At the infeed end of a wide slat-chain table, fifteen plastic wheels turn the chains back. They need a fixed axle.
- The wheels have a bore of 35.2 mm and hubs 84 mm long, and stand 85 mm apart. Set collars with a 35 mm bore keep them together.
- The table's sides are 4 mm thick, with inner faces 1336 mm apart. Each has a slot for an M16 bolt, along which the axle is moved to tension the chains. The bolt is M16 x 30 with a 3 mm washer.
- The axle must not turn, and should hold the sides apart.
- The chains pull with 40 N each, 600 N in all. Sag may be 2 mm at most.
- Wet glass dust and cleaning water reach it. One per table, 15 tables a year.

A plain 35 mm bar fits wheels and collars without any turning. Taken as resting freely on the sides, it bends by 5FL³/384EI = 1.3 mm under 600 N, within the 2 mm allowed, and sees 24 MPa.

It is 1336 mm long, so its ends butt against the sides. One M16 bolt at each end then clamps the side between washer and axle; that stops the axle from turning, fixes it in the slot and ties the sides at their distance. Loosening two bolts frees it for tensioning.

After washer and side, 23 mm of the bolt enters the axle. The thread is 30 mm deep, so the bolt can't bottom, and the tap drill runs 6 mm further.

Stainless 304 bar is sawn, drilled and tapped. Its drawn surface serves as the running surface for the plastic wheels, and water can't rust it under them.

CAD program (OpenSCAD, mm):

```openscad
// Table axle.

$fn = 96;

PITCH = 2;  // M16
TABLE_Y = 672;
SIDE_T = 4;
SHAFT_D = 35;
SHAFT_TAP = 30;
BOTH = [-1, 1];
eps = 0.01;

// A blind thread, with the tap drill running three pitches on.
// It opens at the origin and runs up along z.
module blind_tap(d, pitch, deep) {
    drill_r = (d - pitch) / 2;
    drill_deep = deep + 3 * pitch;
    rotate_extrude()
        polygon([
            [0, -eps],
            [d / 2, -eps],
            [d / 2, deep],
            [drill_r, deep],
            [drill_r, drill_deep],
            [0, drill_deep + drill_r / tan(59)]
        ]);
}

TABLE_IN = TABLE_Y - SIDE_T;

module idler_axle(half) {
    difference() {
        cylinder(d = SHAFT_D, h = 2 * half, center = true);
        for (s = BOTH)
            translate([0, 0, s * half])
                rotate([s > 0 ? 180 : 0, 0, 0])
                    blind_tap(16, PITCH, SHAFT_TAP);
    }
}

idler_axle(TABLE_IN);
```
